Flux from a moving magnet must reach a steel plate through this part, which is the gripper's working face and also the front wall of its air chamber (7 bar, proof 10.5), with about 270 N of magnetic pull wanted. Behind the face plane, the magnet's steel sleeve (21.8 mm outside) and core (15.92 mm, with a 13.9 mm recess 6.5 mm deep) come to 3.4 mm and may stray 0.3 mm sideways; a damper lies at 17.4 mm, the cylinder's 26 mm seat ends at 13.5 mm, a housing of 28 mm bore has its retaining lip at 11.5 mm with a 26 mm hole, and a pad with a 24.6 mm bead, 3 mm high, sits on the housing at 8.5 mm; ahead of the bead its bore is 25.92 mm for 4 mm, then narrows over 1 mm to 25 mm. A 24 x 1 O-ring seals the seat. Yearly need: 1,000.

Joints between the poles would have to hold air, so I make rim, post and face from one bar of 11SMnPb30: turned, the groove round the post milled, then nickel plated.

The 13 mm post enters the core's recess with 0.45 mm a side and stops 0.9 mm from its floor. The 22.6 mm bore clears the sleeve by 0.4 mm a side. Both gaps exceed the stray.

Between post and rim only a 0.6 mm web remains. It saturates at π x 14 x 0.6 x 2 T = 53 µWb, a loss I accept. At 7 bar the post's 93 N bends it to about 80 MPa, with 35 MPa more from direct pressure, taking it as a clamped strip at the edge of the free post. Its ±0.03 mm matters, and 0.5 mm fillets ease the corners. Fatigue is to be tested.

A 1.8 mm flange bears on the lip. The O-ring groove is 24.4 mm at its root, for 20% squeeze. A 25 mm groove and a ridge with a ramp hold the pad.

The model, in FreeCAD:

```python
"""Outer pole. A cup with the centre post in it: its floor is the working face, and the front wall of the air chamber.

z = 0 is the rear end of the rim, at the damper, and z rises to the face at 17.4.
Names that end in _Z are heights above the gripper's rear end.
"""

import FreeCAD as App
import Part
from FreeCAD import Vector

LEAD_IN = 0.3
PLAY = 0.08  # pilots and seats, off the shaft; the coats take up to half of it
END_PLAY = 0.2  # for what is trapped between two shoulders
TUBE_LENGTH, HOUSING_LENGTH = 44.5, 17.5
BODY_LENGTH = TUBE_LENGTH + HOUSING_LENGTH
SEAT_D = 26
SPIGOT_D, SPIGOT_LENGTH, LIP_DEPTH = 28, 12.5, 14.5
CLIP_Z = 1.5
CLIP_THICK = 1
STATIC_GROOVE_D = 24.4
STATIC_GROOVE_WIDTH = 1.5
PLUG_LENGTH = 4.5
PLUG_BOSS_HEIGHT = 1.5
LATCH_THICK = 2
LATCH_BOSS_HEIGHT = 4.5
DAMPER_THICK = 2
DAMPER_PROUD = 0.6
PLUG_Z = CLIP_Z + CLIP_THICK
LATCH_Z = PLUG_Z + PLUG_LENGTH + PLUG_BOSS_HEIGHT
REAR_DAMPER_Z = LATCH_Z + LATCH_THICK + LATCH_BOSS_HEIGHT + DAMPER_PROUD - DAMPER_THICK
STROKE = 16
HOLDER_LENGTH = 5
HOLDER_RECESS_DEPTH = 3.5
YOKE_LENGTH = 34
NOSE_D = 21.8
NOSE_LENGTH = 16
NOSE_GAP = 0.4
POST_D = 13
POST_LENGTH = 9
PISTON_Z = REAR_DAMPER_Z + DAMPER_THICK - HOLDER_RECESS_DEPTH
YOKE_Z = PISTON_Z + HOLDER_LENGTH
FRONT_STEP_Z = YOKE_Z + YOKE_LENGTH - NOSE_LENGTH + STROKE
PAD_HEIGHT = 9
PAD_PROUD = 0.5
FACE_D, FACE_EDGE = 25, 0.2
WEB_THICK = 0.6
WEB_RADIUS = 0.5
POLE_BORE = NOSE_D + 2 * NOSE_GAP
POLE_TIP_BORE, POLE_TIP_LENGTH = 21.5, 2.5
POLE_FLANGE = LIP_DEPTH - SPIGOT_LENGTH - END_PLAY  # the room between the cylinder's end and the housing's lip, less the play that keeps load off the cylinder's thin end
PAD_GROOVE_WIDTH, PAD_RIDGE_WIDTH, PAD_RIDGE_RAMP = 3, 4, 1
POLE_Z = FRONT_STEP_Z + DAMPER_THICK
FACE_Z = BODY_LENGTH + PAD_HEIGHT - PAD_PROUD
POLE_LENGTH = FACE_Z - POLE_Z
POLE_PILOT = TUBE_LENGTH + LIP_DEPTH - POLE_FLANGE - POLE_Z


def half_section(*corners):
    """Half of a round piece's section through its axis, from corners (diameter, z)."""
    points = [Vector(d / 2, 0, z) for d, z in corners]
    return Part.Face(Part.makePolygon(points + points[:1]))


def ring(outside, inside, height, z):
    base = Vector(0, 0, z)
    return Part.makeCylinder(outside / 2, height, base).cut(Part.makeCylinder(inside / 2, height, base))


shank, flange = SEAT_D - PLAY, SPIGOT_D - 2 * PLAY
pad = BODY_LENGTH - POLE_Z
ridge = pad + PAD_GROOVE_WIDTH + PAD_RIDGE_WIDTH
post, step, web = POLE_LENGTH - POST_LENGTH, POLE_LENGTH - POLE_TIP_LENGTH, POLE_LENGTH - WEB_THICK
pole = half_section(
    (POLE_BORE + 2 * LEAD_IN, 0), (shank - 2 * LEAD_IN, 0), (shank, LEAD_IN), (shank, POLE_PILOT),
    (flange, POLE_PILOT), (flange, POLE_PILOT + POLE_FLANGE), (shank, POLE_PILOT + POLE_FLANGE),
    (shank, ridge), (FACE_D, ridge + PAD_RIDGE_RAMP), (FACE_D, POLE_LENGTH), (0, POLE_LENGTH),
    (0, post), (POST_D, post), (POST_D, web), (POLE_TIP_BORE, web), (POLE_TIP_BORE, step), (POLE_BORE, step), (POLE_BORE, LEAD_IN),
).revolve(Vector(0, 0, 0), Vector(0, 0, 1), 360)
pole = pole.makeFillet(WEB_RADIUS, [e for e in pole.Edges
                                    if isinstance(e.Curve, Part.Circle) and abs(e.CenterOfMass.z - web) < PLAY])
pole = pole.makeChamfer(FACE_EDGE, [e for e in pole.Edges
                                    if isinstance(e.Curve, Part.Circle) and abs(e.CenterOfMass.z - POLE_LENGTH) < PLAY])
pole = pole.cut(ring(SEAT_D, STATIC_GROOVE_D, STATIC_GROOVE_WIDTH, (POLE_PILOT - STATIC_GROOVE_WIDTH) / 2))
pole = pole.cut(ring(SEAT_D, FACE_D, PAD_GROOVE_WIDTH, pad))

result = pole
Part.show(result)
```
